Behind a robot's front bumper, one piece must carry the bumper's pivot and let it move 4 mm straight back. Measure from the pivot axis, y aft, z up from the underside of the tray, whose floor is at z = 2.

Nylon guides have grooves 3.3 mm high, centred on z = 8, from y = −3 to 33, with floors at x = ±36.65. The bumper's tongue has a bore that tapers from 7.38 mm at its foot to 7.2 mm at its top, and lies between z = 13.55 and 21.9; a cap at z = 22 is held by 2.2 mm screws at (0, 0) and (±18.5, −1). Two return springs, 5.9 mm inside, press at x = ±29.5, z = 8, from seats at y = 47, with 4.5 N together at rest and 8 N pressed.

It must also house a sprung plunger for a switch behind it: head 7.8 × 6.9 mm, spring 5 mm across and 11 mm long, nose 3 mm at z = 9.9. Ribs at x = ±24 stop it forward, at y = −11. It runs dry; 3,000 are needed a year.

Because the piece slides dry in nylon, I mould it in acetal. In plan it is an E, 68 mm wide: the outer legs take the return springs and the middle one the plunger.

Rails 3 mm thick run along both sides with 0.15 mm of play above and below. They are 32 mm long, and 32 + 4 = 36 mm, so they stay wholly inside the grooves at both ends of the stroke.

A 7 mm post rises to z = 22 for the bumper's bore. It and two more bosses also carry the cap, so the tongue is trapped but free to turn. Tapered spigots 2.5 mm long centre the return springs.

The plunger's pocket is open above for assembly, with a slot behind for its nose. The rest is hollowed from below to 2 mm walls. The mould parts at mid-height, through the rails and spigots, which then need no slides.

The model, in CadQuery:

```python
"""Slider."""

from math import radians, tan
import cadquery as cq

THIN = 2
FINE = 0.6  # degrees: on this part's walls, pockets and upright bosses
PILOT_S = 1.75
BOSS_S = 5
SLIDER_PLAN, SLIDER_MID, SLIDER_HALF = [(34, -11), (34, 31), (25, 31), (25, 5), (14, 5), (14, 27)], 8, 5.5
SLIDER_TOP = SLIDER_MID + SLIDER_HALF
RAIL_W = 2.5
RAIL_T = 3
CAP_Z = 22
CAP_SCREWS = [(-18.5, -1), (0, 0), (18.5, -1)]
POST_PIVOT = 7
POCKET_W = 8.4
POCKET_Y = (11, 25)
RETURN_X = 29.5


def symmetric(half):
    """A closed outline from its left half."""
    return [*half, *((-x, y) for x, y in reversed(half))]


def lean(height, draft=FINE):
    return abs(height) * tan(radians(draft))


def rect(x0, x1, y0, y1):
    return [(x0, y0), (x1, y0), (x1, y1), (x0, y1)]


def block(points, root, tip):
    """Extrudes a plan from the level root to the level tip; it narrows on the way."""
    prism = cq.Workplane("XY").polyline(points).close().extrude(abs(tip - root), taper=FINE)
    if tip < root:
        prism = prism.mirror("XY")
    return prism.translate((0, 0, root))


def boss(d, root, tip, at=(0, 0), draft=FINE):
    """A round boss, d across at its tip."""
    height = abs(tip - root)
    way = cq.Vector(0, 0, 1 if tip > root else -1)
    return cq.Solid.makeCone(d / 2 + lean(height, draft), d / 2, height, cq.Vector(*at, root), way)


def slider_hollow():
    (edge, back), (_, leg_end), (leg, _), (_, notch), (arm, _), (_, arm_end) = SLIDER_PLAN
    wall = POCKET_W / 2 + THIN
    return symmetric([
        (edge - THIN, back + THIN),
        (edge - THIN, leg_end - THIN),
        (leg + THIN, leg_end - THIN),
        (leg + THIN, notch - THIN),
        (arm - THIN, notch - THIN),
        (arm - THIN, arm_end - THIN),
        (wall, arm_end - THIN),
        (wall, POCKET_Y[0] - THIN),
    ])


def make_slider():
    """An E that runs on two rails; it carries the pivot post, the plunger's pocket and the springs' spigots."""
    low, leg_end, edge = SLIDER_MID - SLIDER_HALF, SLIDER_PLAN[1][1], SLIDER_PLAN[0][0]
    outline = symmetric(SLIDER_PLAN)
    part = block(outline, SLIDER_MID, SLIDER_TOP).union(block(outline, SLIDER_MID, low))

    for side in (1, -1):
        rail = (
            cq.Workplane("XY")
            .box(RAIL_W + 1, leg_end + 1, RAIL_T)
            .translate((side * (edge + (RAIL_W - 1) / 2), (leg_end - 5) / 2, SLIDER_MID))
        )
        spigot = cq.Solid.makeCone(
            2 + lean(3.5, 8), 2, 3.5,
            cq.Vector(side * RETURN_X, leg_end - 1, SLIDER_MID), cq.Vector(0, 1, 0),
        )
        part = part.union(rail).union(spigot)

    part = (
        part
        .cut(block(slider_hollow(), low, SLIDER_TOP - THIN))
        .cut(block(rect(-POCKET_W / 2, POCKET_W / 2, *POCKET_Y), SLIDER_TOP, low + THIN))
        .cut(block(rect(-1.9, 1.9, POCKET_Y[1] - 1, POCKET_Y[1] + 3), SLIDER_TOP, SLIDER_MID))
    )

    for at in CAP_SCREWS:
        part = part.union(boss(BOSS_S, SLIDER_TOP, CAP_Z, at))
    part = part.union(boss(POST_PIVOT, SLIDER_TOP, CAP_Z))
    for at in CAP_SCREWS:
        part = part.cut(boss(PILOT_S - lean(8.5), CAP_Z, CAP_Z - 8.5, at))
        part = part.cut(boss(PILOT_S, CAP_Z, CAP_Z - 0.3, at, 45))
    return part


result = make_slider()
```
